Rear half of a toy robot's base. Positions: back from the seam, up from the floor, out from the middle.

- Front half: 1.2 mm lip at the seam; screw boss facing back, 6 ahead of the seam, 37.7 up, for a 2.6 mm tapping screw.
- Body above: 3 mm floor from 48.5 up, notched 22.2 wide and 8.1 back. It rests on the base and must not lift off; two motor wires pass.
- Track pods: inner faces 23 out; 6 mm sockets at 18.7 back, 19 up and 9 back, 40.8 up, ending 31 out; 2.6 mm screws from outside.
- Motor housing: 17.7 long, 22.7 high, centre 7.0 back, 20.9 up, from 18 right to 7 left.
- Tail roller: 5 mm, 6.4 wide, on a 1.5 × 12 pin, 19 back, 2.5 up.
- Load: 50 N down over the roller.
- 100,000 yearly.

Nearly everything on this piece is a joint, so I mould it in ABS with 2 mm walls and let the tool do the work. It is drawn rearward; side slides form the four 6 mm pod bosses, another forms the tail boss.

A hollow spigot, 22 × 8 mm, fills the notch in the body's floor, and a flange reaching 3 mm beyond it lies on top with 0.05 mm of play. The wires go up through the middle.

The screw sits in a deep well whose tube crosses the seam to meet the front boss, so a 10 mm screw is long enough. Two 1.1 mm ribs cradle the motor housing with 0.15 mm of room.

The roller runs in a pocket in a 14 mm boss, whose foot clears the floor by 0.6 mm. Each end of the pin has 2.2 mm of hold: 25 / (2.2 × 1.5) = 7.6 MPa under the full load.

CAD program (CadQuery, mm):

```python
"""Base rear. x runs to the right from the middle, y up from the floor, z back from the seam."""

import math
import cadquery as cq

WALL = 2.0
THIN = 1.6
RIB = 1.2
DRAFT = 0.6
SKIN_DRAFT, POCKET_DRAFT = 1.5, 1
SHUT_DRAFT = 3  # on the edges of openings in which steel shuts on steel
COVE, SMALL_COVE = WALL / 2, RIB / 2  # radii of inside corners
PILOT = 2.2  # at the mouth
CLEAR = 2.8
LIP = 1.2
REBATE_IN = 0.95
WAIST_FLOOR = 3
FRONT_DISC, REAR_DISC, TOP_DISC = (-24, 19, 14.3), (18.7, 19, 14.3), (9, 40.8, 11.9)
BASE_PROFILE = [(-24, 18.5, 14.5), (0, 18.2, 14.5), (18.7, 18.4, 14.4), (9, 40.8, 11.6)]
BASE_HALF, DECK = 22.8, 48.5
SPIGOT_WIDE, SPIGOT_DEEP, FLANGE, FLANGE_TOP, CRADLES = 22, 8, 3, 53.8, (6, 15)
BASE_SCREW, BASE_JOINT, BASE_WELL = (0, 37.7), -6, 5.6
SKID_X, SKID_D, SKID_FOOT = 19, 14, 0.6
ROLLER_D = 5
ROLLER_POCKET = 7.4
POD_BOSS = 6
POD_BOSS_TIP = 31
TYRE_D = 29
AXLE = (FRONT_DISC[0], TYRE_D / 2)
PIN_D = 1.5
MODULE = 0.5
MOTOR_PINION = 12
PINION = 10
WHEEL = 29
AXLE_WHEEL = 26


def beside(at, teeth_in_mesh, angle):
    """The centre of a gear that meshes with the one at this place."""
    centres = MODULE * teeth_in_mesh / 2
    return at[0] + centres * math.cos(math.radians(angle)), at[1] + centres * math.sin(math.radians(angle))


THIRD = beside(AXLE, AXLE_WHEEL + PINION, 65)
SECOND = beside(THIRD, WHEEL + PINION, -35)
FIRST = beside(SECOND, WHEEL + PINION, 23)
MOTOR = beside(FIRST, WHEEL + MOTOR_PINION, 0)
MOTOR_D = 20
MOTOR_FLATS = 15
MOTOR_LONG = 25
CASE_WALL = 1.2
CASE_SEAM = 8
PRESS = 0.03


def belt(wheels, x, grow=0.0):
    """The outline of a belt round circles (z, y, r), listed anticlockwise, in the side view at x."""
    pairs = list(zip(wheels, wheels[1:] + wheels[:1]))
    ways = [math.atan2(b[1] - a[1], b[0] - a[0]) - math.acos((a[2] - b[2]) / math.dist(a[:2], b[:2])) for a, b in pairs]

    def on(wheel, way):
        return wheel[0] + (wheel[2] + grow) * math.cos(way), wheel[1] + (wheel[2] + grow) * math.sin(way)

    outline = cq.Workplane("ZY", origin=(x, 0, 0)).moveTo(*on(wheels[0], ways[0]))
    for k, (a, b) in enumerate(pairs):
        leave = ways[(k + 1) % len(pairs)]
        middle = ways[k] + (leave - ways[k]) % math.tau / 2
        outline = outline.lineTo(*on(b, ways[k])).threePointArc(on(b, middle), on(b, leave))
    return outline.close()


def pin(at, d, z0, z1, draft=DRAFT):
    """A round boss or core pin of diameter d at z0, which narrows toward z1 (widens, if the draft is negative)."""
    start, way, long = cq.Vector(*at, z0), cq.Vector(0, 0, z1 - z0), abs(z1 - z0)
    if not draft:
        return cq.Solid.makeCylinder(d / 2, long, start, way)
    return cq.Solid.makeCone(d / 2, d / 2 - long * math.tan(math.radians(draft)), long, start, way)


def bar(x0, x1, y0, y1, z0, z1, draft=DRAFT):
    """A rib or pocket that spans x0 to x1 and y0 to y1 at z0, and narrows toward z1 (widens, if the draft is negative)."""
    lean = abs(z1 - z0) * math.tan(math.radians(draft))
    wide, high = x1 - x0, y1 - y0
    return (
        cq.Workplane("XY", origin=((x0 + x1) / 2, (y0 + y1) / 2, z0))
        .rect(wide, high)
        .workplane(offset=z1 - z0)
        .rect(wide - 2 * lean, high - 2 * lean)
        .loft(ruled=True)
    )


def pointed_bar(x0, x1, y0, y1, z0, z1, draft=DRAFT, point=0.6):
    """A drafted rib whose end is chamfered."""
    long = z1 - z0 - point
    lean = long * math.tan(math.radians(draft))
    tip = lean + 0.8 * point
    wide, high = x1 - x0, y1 - y0
    return (
        cq.Workplane("XY", origin=((x0 + x1) / 2, (y0 + y1) / 2, z0))
        .rect(wide, high)
        .workplane(offset=long)
        .rect(wide - 2 * lean, high - 2 * lean)
        .workplane(offset=point)
        .rect(wide - 2 * tip, high - 2 * tip)
        .loft(ruled=True)
    )


def layer(z0, z1):
    return bar(-100, 100, -20, 200, z0, z1, 0)


def base_body(wall=0.0):
    return (
        belt(BASE_PROFILE, 30, -wall)
        .extrude(60)
        .intersect(bar(wall - BASE_HALF, BASE_HALF - wall, 0, DECK - wall, -wall, 45))
    )


def base_room():
    """Rounded where its flanks and the deck meet the other walls."""
    room = base_body(WALL)
    flanks = room.edges().filter(lambda e: abs(e.Center().x) > BASE_HALF - WALL - 0.5 and e.Center().z > 0.1 - WALL)
    deck_edges = room.edges().filter(lambda e: DECK - WALL - 1 <= e.Center().y <= DECK)
    deck_end = max(deck_edges.vals(), key=lambda e: e.Center().z)
    return room.newObject([*flanks.vals(), deck_end]).fillet(COVE)


def spigot():
    """The flanged spigot that the floor of the waist traps."""
    half, floor = SPIGOT_WIDE / 2, DECK + WAIST_FLOOR + 0.05
    flange = pointed_bar(-half - FLANGE, half + FLANGE, floor, FLANGE_TOP, 0, SPIGOT_DEEP + FLANGE, SKIN_DRAFT)
    return flange.union(pointed_bar(-half, half, DECK - 1.5, floor + 1.5, 0, SPIGOT_DEEP, SHUT_DRAFT))


def wire_way():
    half = SPIGOT_WIDE / 2 - THIN
    return bar(-half, half, DECK - 5, FLANGE_TOP + 1, -3, SPIGOT_DEEP - THIN, SHUT_DRAFT)


def pod_boss(at, way, d, x0, x1, draft=DRAFT):
    """A boss or its hole, standing out sideways from the base at a place in the side view."""
    place = cq.Plane(origin=(0, at[1], at[0]), xDir=(0, 1, 0), normal=(way, 0, 0))
    return pin((0, 0), d, x0, x1, draft).moved(cq.Location(place))


def make_base_rear():
    pocket = ROLLER_POCKET / 2
    pods = [(disc, way) for disc in (REAR_DISC, TOP_DISC) for way in (-1, 1)]

    room = base_room()
    cup = motor_cup(0.15).rotate((0, 0, 0), (0, 1, 0), -90)
    for x in CRADLES:  # ribs that cradle the motor housing
        room = room.cut(bar(x - 0.55, x + 0.55, 0, MOTOR[1] + 14, MOTOR[0] + 1, 40, -DRAFT).cut(cup))
    # the feet of the ribs, along the floor and up the rear wall
    room = (
        room.edges()
        .filter(lambda e: min(abs(e.Center().x - x) for x in CRADLES) < 1 and e.Length() > RIB * 2)
        .filter(lambda e: e.Center().y < 6.5 or e.Center().z > 20)
        .fillet(SMALL_COVE)
    )
    # roof over the roller
    room = room.cut(bar(-pocket - RIB, pocket + RIB, 0, ROLLER_D + 0.6 + RIB, SKID_X - pocket - RIB, 40, -DRAFT))

    half = base_body()
    for disc, way in pods:
        half = half.union(pod_boss(disc, way, POD_BOSS, BASE_HALF - 1, POD_BOSS_TIP))
    half = (
        half.edges()
        .filter(lambda e: BASE_HALF - 0.8 < abs(e.Center().x) < BASE_HALF + 0.2)
        .filter(lambda e: min(math.dist((e.Center().z, e.Center().y), disc[:2]) for disc in (REAR_DISC, TOP_DISC)) < 3.5)
        .fillet(SMALL_COVE)
    )
    half = half.union(spigot())

    skid = (
        cq.Workplane("XY", origin=(0, 0, SKID_X))
        .moveTo(0, SKID_FOOT)
        .lineTo(SKID_D / 2 - 1.6, SKID_FOOT)
        .threePointArc((SKID_D / 2 - 0.55, SKID_FOOT + 0.4), (SKID_D / 2 - 0.1, SKID_FOOT + 1.4))
        .lineTo(SKID_D / 2, 8)
        .lineTo(0, 8)
        .close()
        .revolve(360, (0, 0, 0), (0, 1, 0))
    )
    half = half.union(skid)
    half = half.cut(base_body(REBATE_IN).intersect(layer(-0.5, LIP)))
    half = half.cut(room)

    screw_boss = (
        base_body(WALL / 2)
        .union(layer(BASE_JOINT, 0))
        .intersect(cq.Workplane(obj=pin(BASE_SCREW, BASE_WELL + 2 * RIB, BASE_JOINT, 30, -DRAFT)))
    )
    half = half.union(screw_boss).cut(pin(BASE_SCREW, BASE_WELL, BASE_JOINT + WALL, 32, -DRAFT))
    half = half.edges(cq.selectors.NearestToPointSelector((*BASE_SCREW, 25))).fillet(0.6)  # mouth of the well
    half = half.cut(pin(BASE_SCREW, CLEAR, BASE_JOINT, BASE_JOINT + WALL, 0))

    for disc, way in pods:
        half = half.cut(pod_boss(disc, way, PILOT, POD_BOSS_TIP, BASE_HALF - 0.5))

    # pocket for the roller
    roller_pocket = (
        bar(-pocket - 0.06, pocket + 0.06, -pocket, pocket, 0, ROLLER_D + 0.6)
        .rotate((0, 0, 0), (1, 0, 0), -90)
        .translate((0, 0, SKID_X))
    )
    half = half.cut(roller_pocket)
    half = half.cut(pod_boss((SKID_X, ROLLER_D / 2), 1, PIN_D - PRESS, -SKID_D, SKID_D, 0))
    return half.cut(wire_way())


MOTOR_BACK = CASE_SEAM - MOTOR_LONG


def motor_cup(grow=0.0):
    """A cup round the section of a size 130 motor, flats upright."""
    r = MOTOR_D / 2 + 0.15 + CASE_WALL + grow
    flat = MOTOR_FLATS / 2 + 0.15 + CASE_WALL + grow
    rise = math.sqrt(r**2 - flat**2)
    return (
        cq.Workplane("XY", origin=(*MOTOR, MOTOR_BACK - CASE_WALL))
        .moveTo(-flat, -rise)
        .threePointArc((0, -r), (flat, -rise))
        .lineTo(flat, rise)
        .threePointArc((0, r), (-flat, rise))
        .close()
        .extrude(MOTOR_LONG, taper=-POCKET_DRAFT)
    )


result = make_base_rear()
```
